- Joins a hydraulic ram to a firefighting robot. The same pin serves at both ends of the ram.
- Lower end: two 12 mm bracket plates, 51 mm over their outsides, with the ram's 25 mm wide eye between them.
- Upper end: a fork, also 51 mm over its outsides, with a 21 mm slot round a 20 mm lug that has a bronze bush.
- All bores are 20 mm.
- Load: 14 kN across the pin, both ways, while the joint swings slowly through some tens of degrees.
- It goes in from the robot's outer side and must come out with hand tools, after years of rain and hose water.
- 120 a year.

The lower joint decides, because its supports are further apart: 39 mm between the middles of the plates. Taken as a point load, 14 kN bends the pin with 14,000 × 39 / 4 = 137 N·m, or about 177 MPa at 19.9 mm diameter. Mild steel would leave little margin against shocks, so I turn it from tempered 42CrMo4 bar.

The shank is 19.9 mm, 0.1 under the bores, so it pushes in by hand. A head 32 mm across and 6 mm thick stops it on the outer side. The tip is tapped M8, 20 mm deep, for a screw and washer that keep it in.

Under the head it is 51.5 mm long, half a millimetre more than the joint. The washer therefore tightens against the pin and not against the bracket, and the joint stays free to swing. The tip has a 1 mm lead-in. Zinc plating keeps the pin from rusting fast.

The model, in CadQuery:

```python
"""Ram pin."""

import math
import cadquery as cq

RAM_PIN_D = 20
RAM_PIN_GRIP = 51
PIN_PLAY = 0.1
COARSE = {3: 0.5, 4: 0.7, 5: 0.8, 6: 1, 8: 1.25, 10: 1.5, 12: 1.75, 20: 2.5}  # ISO 261


def tap_drill(d):
    return round(d - COARSE[d] + 0.01, 1)


def blind_thread(d, depth, top=0, way=-1):
    """A blind tapped hole as (radius, z), from the drill's point to its mouth."""
    core, drilled = tap_drill(d) / 2, depth + 3 * COARSE[d]
    return [(r, top + way * z) for r, z in [(0, drilled + core * math.tan(math.radians(20))), (core, drilled), (core, depth), (d / 2, depth), (d / 2, 0)]]


PIN_END_PLAY = 0.5
d = RAM_PIN_D
grip = RAM_PIN_GRIP
tap = 8

r, head, tip = (d - PIN_PLAY) / 2, d / 2 + 6, -grip - PIN_END_PLAY
result = (
    cq.Workplane("XZ")
    .polyline([(0, 6), (head - 1, 6), (head, 5), (head, 0), (r, 0), (r, tip + 1), (r - 1, tip), *blind_thread(tap, 20, tip, 1)[::-1]])
    .close()
    .revolve(360, (0, 0, 0), (0, 1, 0))
)
```
